- The job: hold the lower end of a robot's lifting screw upright and pass its thrust into a base plate. 6.4 kN down in use, 12 kN at the drive's rated force.
- Datum: the base plate's underside, on the screw's axis, up positive.
- Base plate: 12 thick, bore 64, six M6 threads on an 87 circle.
- Two angular-contact bearings, 52 outside and 15 wide each, stacked from 8 to 38.
- Above them, at 38, a plate 102 across clamps the outer rings, with four M5 screws on a 63 circle.
- Below them a lock nut 38 across sits from −4 to 3. It is tightened from below with a socket just under 50 across.
- Greased bearings, indoor air, 150 a year.

Spigot, bearing bore and shoulder must share one axis, which makes this a turned part. I use C45, blackened.

The thrust goes through the lower outer ring onto a shoulder between 44 and 52 mm. That is 603 mm², so 12 kN presses with 20 MPa. From there a flange 100 across and 10 thick rests on the base plate, so the six screws only hold the housing in place.

The body is 37.3 high. Two bearings of the full 15 mm stand 0.7 mm above it, so that the plate on top clamps the rings and not the housing. Standing 0.1 mm proud, over a body of 37.9, would be too little: a standard bearing of this size, made for mounting in pairs, may be 0.25 mm narrower, so a pair could end 0.4 mm below the top, and the plate would then leave the rings loose. With the top 29.3 ±0.1 above the shoulder, the rings always stand proud, by 0.1 to 0.8 mm. The wall round them is 11 mm thick, enough for M5 threads 10 deep.

The lock nut's top lies inside the housing, so a recess 50 wide and 4 deep in the underside lets the socket reach it. The spigot is turned to 63.96 for a close fit in the bore.

The part in CadQuery (millimetres):

```python
"""Bearing housing."""

import cadquery as cq

BASE_Z = 76
BASE_T = 12
HOUSING_PCD = 87
RETAINER_PCD = 63
HOUSING_SPIGOT = 64
THRUST_Z = 84
THRUST_W = 15
SPANNER_ROOM = (50, 4)
THRUST_TOP = THRUST_Z + 2 * THRUST_W
PITCH = {3: 0.5, 4: 0.7, 5: 0.8, 6: 1, 8: 1.25}
CLEAR = {3: 3.4, 4: 4.5, 5: 5.5, 6: 6.6, 8: 9}


def spun(section):
    """A solid of revolution about Z from its half section (radius, z)."""
    return cq.Workplane("XZ").polyline(section).close().revolve(360, (0, 0), (0, 1))


def tapped(d, depth):
    """A blind thread, its core drilled three pitches deeper."""
    core, deep = (d - PITCH[d]) / 2, depth + 3 * PITCH[d]
    return spun([(0, 0), (d / 2, 0), (d / 2, -depth), (core, -depth), (core, -deep), (0, -deep - 0.6 * core)]).val()


HOUSING_H, HOUSING_FIT, HOUSING_FLANGE = THRUST_TOP - BASE_Z - 0.7, HOUSING_SPIGOT / 2 - 0.02, 10  # a pair of bearings may be 0.5 narrower, and still stands proud
RETAINER_THREAD = 10
BEARING_HOUSING = [(SPANNER_ROOM[0] / 2, 0), (HOUSING_FIT - 1, 0), (HOUSING_FIT, 1), (HOUSING_FIT, BASE_T), (50, BASE_T), (50, BASE_T + HOUSING_FLANGE - 0.5), (49.5, BASE_T + HOUSING_FLANGE), (37, BASE_T + HOUSING_FLANGE),
                   (37, HOUSING_H), (26.5, HOUSING_H), (26, HOUSING_H - 0.5), (26, THRUST_Z - BASE_Z), (22, THRUST_Z - BASE_Z), (22, SPANNER_ROOM[1]), (SPANNER_ROOM[0] / 2, SPANNER_ROOM[1])]

retainer_hole = tapped(5, RETAINER_THREAD)

result = (
    spun(BEARING_HOUSING)
    .copyWorkplane(cq.Workplane("XY", origin=(0, 0, BASE_T + HOUSING_FLANGE)))
    .polarArray(HOUSING_PCD / 2, 0, 360, 6)
    .hole(CLEAR[6], HOUSING_FLANGE)
    .copyWorkplane(cq.Workplane("XY", origin=(0, 0, HOUSING_H)))
    .polarArray(RETAINER_PCD / 2, 45, 360, 4)
    .cutEach(lambda loc: retainer_hole.moved(loc), True)
)
```
